A hexapod leg swings ±6° about two crossing pins at each end. This part is both pins in one. Distances are from the point where the pin axes cross.

- Four taper roller bearings 30202 (bore 15 mm), one on each arm. Their inner rings lie from 24.25 to 35.25 mm.
- Between inner ring and part sits a spacer, 3.25 mm nominal, ground to suit: outside 21 mm, bore 15.1 mm, with a 1 mm chamfer.
- A lock nut M15×1, 5 mm thick, clamps each inner ring with 9 kN.
- Load: 8 kN peak in use and up to 25 kN if the leg's drive stalls, push or pull, shared by the two bearings of a pin.
- A boot with 94 mm inside diameter surrounds the joint.
- 72 a year.

Spacer and bearing positions put the four shoulders 21 mm from the centre, so the body is 42 mm across them. Its arms are 20 mm square, with 6 mm fillets in the inner corners.

Each trunnion takes 4 kN, and 12.5 kN in a stall. Even with the force at the inner ring's far end, 14.25 mm from the shoulder, the Ø15 root sees 4,000 × 14.25/331 = 172 MPa, and 12,500 × 14.25/331 = 538 MPa in a stall. The nut's pull adds 9,000/177 = 51 MPa. Quenched and tempered 42CrMo4, which yields at 650 MPa or more in this thickness, bears the 589 MPa. A 1 mm root radius softens the corner and fits under the spacer's chamfer.

The body is milled from a quenched and tempered block. The trunnions are turned and threaded, then ground to 15.005 mm where the bearings sit. A relief, Ø13.5 and 2 mm wide, ends the M15×1 thread. The overall span of 82 mm lets each trunnion stand 0.75 mm proud of its nut.

The part in FreeCAD (millimetres):

```python
"""Cross."""

import math

import FreeCAD as App
import Part
from FreeCAD import Vector

RELIEF_W = 2  # at the end of a fine thread
TAPER_BORE = 15
TRUNNION_D = TAPER_BORE + 0.005  # k5
TRUNNION_THREAD_L = 6
TRUNNION_RELIEF_D = 13.5
BLOCK_IN = 21  # from the centre to a trunnion's shoulder
CROSS_SPAN = 82
CROSS_BODY = 2 * BLOCK_IN
CROSS_ARM = 20
CROSS_FILLET = 6
CROSS_ROOT = 1


def cross_body(span):
    half = CROSS_ARM / 2
    along_x = Part.makeBox(span, CROSS_ARM, CROSS_ARM, Vector(-span / 2, -half, -half))
    along_y = Part.makeBox(CROSS_ARM, span, CROSS_ARM, Vector(-half, -span / 2, -half))
    body = along_x.fuse(along_y).removeSplitter()
    inner = [e for e in body.Edges
             if abs(abs(e.CenterOfMass.x) - half) < 1e-3 and abs(abs(e.CenterOfMass.y) - half) < 1e-3]
    return body.makeFillet(CROSS_FILLET, inner)


TRUNNION_TURNS = (0, 180, 90, 270)  # one pin's pair, then the other's
TRUNNION_THREAD_R = CROSS_SPAN / 2 - TRUNNION_THREAD_L
TRUNNION_RELIEF_R = TRUNNION_THREAD_R - RELIEF_W


def trunnion_section():
    core, shoulder, end = CROSS_ARM - 1, CROSS_BODY / 2, CROSS_SPAN / 2
    chamfer = 0.7
    root_x, root_z = TRUNNION_D / 2 + CROSS_ROOT, shoulder + CROSS_ROOT  # centre of the root fillet
    corners = [
        (TRUNNION_D / 2, root_z),
        (TRUNNION_D / 2, TRUNNION_RELIEF_R),
        (TRUNNION_RELIEF_D / 2, TRUNNION_RELIEF_R),
        (TRUNNION_RELIEF_D / 2, TRUNNION_THREAD_R),
        (TAPER_BORE / 2, TRUNNION_THREAD_R),
        (TAPER_BORE / 2, end - chamfer),
        (TAPER_BORE / 2 - chamfer, end),
        (0, end),
        (0, shoulder - 1),
        (core / 2, shoulder - 1),
        (core / 2, shoulder),
        (root_x, shoulder),
    ]
    points = [Vector(x, 0, z) for x, z in corners]
    reach = CROSS_ROOT * math.sqrt(0.5)
    root = Part.Arc(points[-1], Vector(root_x - reach, 0, root_z - reach), points[0])
    return Part.Face(Part.Wire(Part.makePolygon(points).Edges + [root.toShape()]))


trunnion = trunnion_section().revolve(Vector(0, 0, 0), Vector(0, 0, 1), 360)
trunnion = trunnion.rotated(Vector(0, 0, 0), Vector(0, 1, 0), 90)
arms = [trunnion.rotated(Vector(0, 0, 0), Vector(0, 0, 1), turn) for turn in TRUNNION_TURNS]
cross = cross_body(CROSS_BODY).fuse(arms).removeSplitter()

result = cross
Part.show(result)
```
